- Ball joint stud between a robot's rods and its arms or platform; 3,600 a year.
- Datum: the ball's centre, the stud's axis along z.
- The ball, 9 mm across, runs in plastic liners inside a rod eye 6.4 mm wide.
- The eye leans up to 31 degrees either way. Its mouth toward the arm is 10 mm across, 3 mm from the centre.
- The arm's tip is 13 mm wide with an M5 thread right through. Its face lies 7.5 mm from the ball's centre. A second stud enters the same thread from the other side.
- The stud is screwed home with the eye already on its ball, through an 8.9 mm opening on the far side.
- Load: 350 N across the stud, reversing.

Lean and strength compete at the neck. I make it 4.6 mm across, which lets the eye lean about 33 degrees. Its waist is 4.3 mm from the ball's centre, so 350 N bends it with 1.5 N m, or 157 MPa before the notch effect. An R0.8 fillet softens that notch. The steel is 42CrMo4, hardened and tempered right through.

The collar is round and only 0.8 mm thick at its rim, so it gives a spanner no hold. The ball therefore has a flat at 3.8 mm with a 4 mm hexagon socket in it, reached through the eye's opening.

A 7 mm collar seats on the arm's face. The stud enters the arm by 6.3 mm, so two studs leave 0.4 mm between them in a 13 mm tip. A plain 4 mm pilot ahead of the thread finds the hole before the thread bites. The ball is ground last, since the liners run on it.

CAD program (CadQuery, mm):

```python
"""Ball stud."""

from math import cos, radians, sin, sqrt
import cadquery as cq

ROD_GAP = 28
TIP_W = 13
BALL_D, STUD_COLLAR = 9, 7
STUD_NECK, NECK_R, STUD_M, STUD_THREAD, STUD_PILOT = 4.6, 0.8, 5, 6.3, (4, 1)

STUD_SEAT, STUD_FACE, STUD_KEY, STUD_RELIEF = (TIP_W - ROD_GAP) / 2, 3.8, (4, 2.8), (3.8, 1.1)
STUD_END, KEY_HOLE_H = STUD_SEAT - STUD_THREAD, 0.5
STUD_SHANK = [(2.55, -5.3), (STUD_COLLAR / 2, STUD_SEAT + 0.8), (STUD_COLLAR / 2, STUD_SEAT), (STUD_RELIEF[0] / 2, STUD_SEAT), (STUD_RELIEF[0] / 2, STUD_SEAT - STUD_RELIEF[1]), (STUD_M / 2, STUD_SEAT - STUD_RELIEF[1]),
              (STUD_M / 2, STUD_END + STUD_PILOT[1] + 0.3), (STUD_PILOT[0] / 2, STUD_END + STUD_PILOT[1] - 0.2), (STUD_PILOT[0] / 2, STUD_END + 0.3), (STUD_PILOT[0] / 2 - 0.3, STUD_END), (0, STUD_END)]


def neck_fillet(r):
    """Where the neck's fillet leaves a ball of that radius, its waist, and where it runs into the cone."""
    x = STUD_NECK / 2 + NECK_R
    z = -sqrt((r + NECK_R) ** 2 - x ** 2)
    k = r / (r + NECK_R)
    return [(x * k, z * k)] + [(x + NECK_R * cos(radians(a)), z + NECK_R * sin(radians(a))) for a in (180, 193)]


def make_ball_stud():
    """The ball's centre on the origin, the M5 thread and its plain pilot toward -z."""
    rim, neck = (sqrt(BALL_D ** 2 / 4 - STUD_FACE ** 2), STUD_FACE), neck_fillet(BALL_D / 2)
    stud = (
        cq.Workplane("XZ")
        .moveTo(*rim)
        .threePointArc((BALL_D / 2, 0), neck[0])
        .threePointArc(neck[1], neck[2])
        .polyline([*STUD_SHANK, (0, STUD_FACE)], includeCurrent=True)
        .close()
        .revolve(360, (0, 0, 0), (0, 1, 0))
    )
    key = (
        cq.Workplane("XY", origin=(0, 0, STUD_FACE))
        .polygon(6, STUD_KEY[0] / cos(radians(30)))
        .extrude(-STUD_KEY[1])
    )
    key_hole = (
        cq.Workplane("XZ")
        .polyline([(0, STUD_FACE), (STUD_KEY[0] / 2, STUD_FACE), (STUD_KEY[0] / 2, KEY_HOLE_H), (0, KEY_HOLE_H - 0.3 * STUD_KEY[0])])
        .close()
        .revolve(360, (0, 0, 0), (0, 1, 0))
    )
    return stud.cut(key).cut(key_hole)


result = make_ball_stud()
```
